The fixed frame of a porthole-style wall mirror must look riveted, hang on three 4 mm countersunk screws at 109 mm radius (9, 1 and 5 o'clock), and leave a 170 mm niche open; heights below are from the wall. At 138 mm radius and 17 mm height it carries a 19.7 mm wide door knuckle at 9 o'clock, on a 5 mm pin with an M4 tip, and at 1 and 5 o'clock two bolt eyes, 11 mm across and 5 mm thick, on M4 × 22 countersunk screws, each pulled outward with 420 N while the door's 21 mm wide forks press back at 23 mm height. The door is 243 mm across, with its rim at 7 mm, a collar at 4.5 mm out to 103 mm radius, and a face at 10 mm that meets two 4 mm high bumpers at 114 mm radius; 1,500 a year are needed, light and with cheap tooling.

The frame needs tall lugs on a thin, light plate, so I sand cast it face down in brass CC754S and nickel plate it. Patterns are cheap, and the nine rivet heads come with the casting.

The plate is 6.5 mm high but hollowed from behind to a 2.5 mm face, with 3 mm rims and a 10 mm rib under each pair of lugs. Its face height also sets the bumpers 0.5 mm into the door.

The lug gaps are 20 mm for the knuckle and 13 mm for the eyes. The clamp lugs are milled flat at 23 mm to seat the forks. Both lugs of a clamp are tapped M4, so the screw cannot pull them together. The hinge's upper lug is reamed to 5 mm and the lower one tapped.

Three ears are faced to 3 mm, 1.5 mm clear of the door's collar. Their countersunk keyholes let the frame drop 7 mm onto its screws. About 195 mm stays open between them.

The model, in CadQuery:

```python
"""Flange, with its back on the wall at Z = 0. It hangs with +X up, so 90 degrees is 9 o'clock, 210 is 5 and 330 is 1. The ring is the door's."""

from math import radians, tan
import cadquery as cq

HINGE_ANGLE, HINGE_SIDE = 90, -1  # side: which lug of a pair takes the screw's head
CLAMP_ANGLES, CLAMP_SIDES = (210, 330), (1, -1)
PIVOT_R, PIVOT_Z = 138, 17  # hinge pin and both pivot screws
DRAFT, ROOT_R = 2, 1.5
WALL, HOLLOW_DRAFT = 2.5, 3  # flange and ring are cast with hollow backs
FLANGE_D, FLANGE_H, FLANGE_EDGE_R = 298.5, 6.5, 1
BORE_D, RIM_W, RIB_W = 238, 3, 10  # open centre; two rims round the hollow, and a rib across it under each pair of lugs
PARTING_Z = FLANGE_H - FLANGE_EDGE_R
EAR_AT, EAR_D, BLEND_R = 109, 23, 5  # three ears on the wall, behind the ring
EAR_T, SPOT_AT, SPOT_D = 3, 100, 36  # each is spot-faced down to clear the ring's collar
KEYHOLE_L, KEYHOLE_W, ENTRY_D, WALL_SINK_D = 7, 4.5, 9, 8.5  # it is hung shut, on 4 mm countersunk wall screws that are packed loose
BUMPER_AT, BUMPER_ANGLES, LANDING_D = 114, (190, 350), 12  # two landings in the bore, near the clamps
DOME_AT, DOME_D, DOME_H, DOME_STEP = 136, 10, 2, 30  # nine, evenly spaced with the lugs
LUG_L, LUG_EDGE_R, SILL_Z = 14, 0.8, 7.5
CLAMP_LUG, CLAMP_GAP = dict(width=24, top=24, taper=4, corner=5.5), 13
HINGE_LUG, HINGE_GAP = dict(width=31, top=22.5, taper=8, corner=5), 20
SEAT_Z = 23  # the clamp lugs are milled flat here, and the forks lie on them
FORK_T = 2
FORK_Z = SEAT_Z + FORK_T
KNUCKLE_BORE = 5
SCREW_D = 4
HEAD_H = 2.2
HEAD_IN = 0.5
SINK_D = 10  # the countersink's cone, taken where it is clear of the cheek
SINK_Z = (SINK_D - SCREW_D) / 2 - HEAD_H  # how far that is above the head's face
SHOULDER_L = (HINGE_LUG["width"] + HINGE_GAP) / 2 - HEAD_IN
SPIGOT_L = SHOULDER_L - HINGE_GAP
LUG_PAIRS = [(HINGE_ANGLE, HINGE_LUG, HINGE_GAP, HINGE_SIDE), *[(angle, CLAMP_LUG, CLAMP_GAP, side) for angle, side in zip(CLAMP_ANGLES, CLAMP_SIDES)]]
EARS = [(angle, EAR_AT, EAR_D) for angle, *_ in LUG_PAIRS]
LANDINGS = [(angle, BUMPER_AT, LANDING_D) for angle in BUMPER_ANGLES]


def lean(height, angle=DRAFT):
    return height * tan(radians(angle))


def polar(angle, at=0):
    """A place this far out from the middle, turned to face outwards."""
    return cq.Location((0, 0, 0), (0, 0, 1), angle) * cq.Location((at, 0, 0))


def turned(body, angle):
    return body.rotate((0, 0, 0), (0, 0, 1), angle)


def head_y(lug):
    """How far the face of a screw's head lies from the middle of its pair of lugs."""
    return lug["width"] / 2 - HEAD_IN


def head_place(angle, lug, side):
    """The face of a screw's head, with Z pointing out of the lug."""
    place = polar(angle) * cq.Location((PIVOT_R, side * head_y(lug), PIVOT_Z)) * cq.Location((0, 0, 0), (1, 0, 0), -90 * side)
    return cq.Workplane(cq.Plane(place))


def bore(lobes, stock, top=FLANGE_H):
    """The flange's drafted opening, with the ears and landings that reach into it."""

    def section(z):
        grow = lean(PARTING_Z - z)
        outline = cq.Sketch().circle(BORE_D / 2 + grow)
        for angle, at, d in lobes:
            outline = outline.push([polar(angle, at)]).circle(d / 2 - grow, mode="s").reset()
        # the vertex furthest along X is only the circle's seam
        outline = outline.vertices("not >X").fillet(BLEND_R + grow).reset()
        return outline.moved(cq.Location((0, 0, z)))

    return cq.Workplane().placeSketch(section(-stock), section(top)).loft(ruled=True)


def hollow(stock):
    """The pocket in the flange's back that runs from rib to rib between the clamps."""

    def section(z):
        inset = lean(z, HOLLOW_DRAFT)
        apex = cq.Vector(0, -(RIB_W / 2 + inset) / cq.Vector(*polar(60, 1).toTuple()[0]).y, 0)
        ends = [apex + cq.Vector(*polar(angle, FLANGE_D).toTuple()[0]) for angle in CLAMP_ANGLES]
        outline = (
            cq.Sketch()
            .circle(FLANGE_D / 2 - RIM_W - inset)
            .circle(BORE_D / 2 + RIM_W + inset, mode="s")
            .polygon([apex, *ends, apex], mode="i")
            .vertices()
            .fillet(BLEND_R - inset)
            .reset()
        )
        return outline.moved(cq.Location((0, 0, z)))

    pocket = cq.Workplane().placeSketch(section(-stock), section(FLANGE_H - WALL)).loft(ruled=True)
    return pocket.faces(">Z").edges().fillet(ROOT_R)


def keyhole():
    """The screw's head comes in at the bottom, and lies flush in the countersunk slot above."""
    sink_h = (WALL_SINK_D - KEYHOLE_W) / 2
    sink = (
        cq.Workplane(origin=(0, 0, EAR_T - sink_h))
        .slot2D(KEYHOLE_L + KEYHOLE_W, KEYHOLE_W)
        .workplane(offset=sink_h)
        .slot2D(KEYHOLE_L + WALL_SINK_D, WALL_SINK_D)
        .loft(ruled=True)
    )
    entry = cq.Workplane(origin=(-KEYHOLE_L / 2, 0, 0)).circle(ENTRY_D / 2).extrude(EAR_T)
    return cq.Workplane().slot2D(KEYHOLE_L + KEYHOLE_W, KEYHOLE_W).extrude(EAR_T).union(entry).union(sink)


def trapezoid(x, width, top, taper):
    """The corners of a lug's outline, standing on the flange's face."""
    half, slope = width / 2, lean(top - FLANGE_H, taper)
    return [(x - half, FLANGE_H), (x + half, FLANGE_H), (x + half - slope, top), (x - half + slope, top)]


def lug_block(width, top, taper, corner):
    """A pair of lugs before the gap is cut."""
    cheeks = cq.Workplane("YZ").polyline(trapezoid(0, width, top, DRAFT)).close().extrude(FLANGE_D)
    return (
        cq.Workplane("XZ")
        .polyline(trapezoid(PIVOT_R, LUG_L, top, taper))
        .close()
        .extrude(width, both=True)
        .edges("|Y and >Z")
        .fillet(corner)
        .intersect(cheeks)
        .faces("<Y or >Y")
        .edges("not <Z")
        .fillet(LUG_EDGE_R)
    )


def lug_gap(width, floor):
    """The room between two lugs."""
    return (
        cq.Workplane(origin=(PIVOT_R, 0, floor))
        .box(2 * LUG_L, width, FORK_Z - floor, centered=(True, True, False))
        .edges("|X and <Z")
        .fillet(ROOT_R)
    )


def dome():
    """An imitation rivet head."""
    ball_r = (DOME_D**2 / 4 + DOME_H**2) / (2 * DOME_H)
    return (
        cq.Workplane(origin=(DOME_AT, 0, FLANGE_H + DOME_H - ball_r))
        .sphere(ball_r)
        .workplane(offset=ball_r - DOME_H)
        .split(keepTop=True)
    )


def flange_body(stock=0):
    """The flange before its lugs are milled and its holes drilled, with this much stock on its back."""
    disc = cq.Solid.makeCone(
        FLANGE_D / 2 - lean(PARTING_Z + stock),
        FLANGE_D / 2 + lean(FLANGE_EDGE_R),
        FLANGE_H + stock,
        cq.Vector(0, 0, -stock),
    )
    body = cq.Workplane(obj=disc).faces(">Z").edges().fillet(FLANGE_EDGE_R)
    body = body.cut(bore(EARS + LANDINGS, stock))
    body = body.cut(bore(EARS, stock, FLANGE_H - WALL))  # the landings are no thicker than the face
    pocket = hollow(stock)
    for angle in (0, 120, 240):
        body = body.cut(turned(pocket, angle))
    for angle, lug, *_ in LUG_PAIRS:
        body = body.union(turned(lug_block(**lug), angle))
    # the roots of the lugs
    body = (
        body.edges()
        .filter(lambda e: abs(e.Center().z - FLANGE_H) < 0.01 and e.Center().Length > BORE_D / 2 + RIM_W)
        .fillet(ROOT_R)
    )
    for angle in range(0, 360, DOME_STEP):
        if angle not in (HINGE_ANGLE, *CLAMP_ANGLES):
            body = body.union(turned(dome(), angle))
    return body


flange = flange_body().cut(
    cq.Workplane(origin=(0, 0, SEAT_Z)).box(2 * FLANGE_D, 2 * FLANGE_D, FLANGE_H, centered=(True, True, False))
)
for angle, lug, gap, side in LUG_PAIRS:
    flange = flange.cut(turned(lug_gap(gap, SILL_Z), angle))
    flange = flange.copyWorkplane(head_place(angle, lug, side).workplane(offset=SINK_Z)).cskHole(
        SCREW_D, SINK_D, 90, lug["width"] + 1
    )  # M4
flange = flange.copyWorkplane(head_place(HINGE_ANGLE, HINGE_LUG, HINGE_SIDE)).hole(KNUCKLE_BORE, SPIGOT_L)
spots = (
    cq.Workplane(origin=(0, 0, EAR_T))
    .polarArray(SPOT_AT, HINGE_ANGLE, 360, 3)
    .circle(SPOT_D / 2)
    .extrude(FLANGE_H)
    .faces("<Z")
    .edges()
    .fillet(ROOT_R)
)
flange = flange.cut(spots)
for angle, at, _ in EARS:
    flange = flange.cut(keyhole().translate(polar(angle, at).toTuple()[0]))

result = flange
```
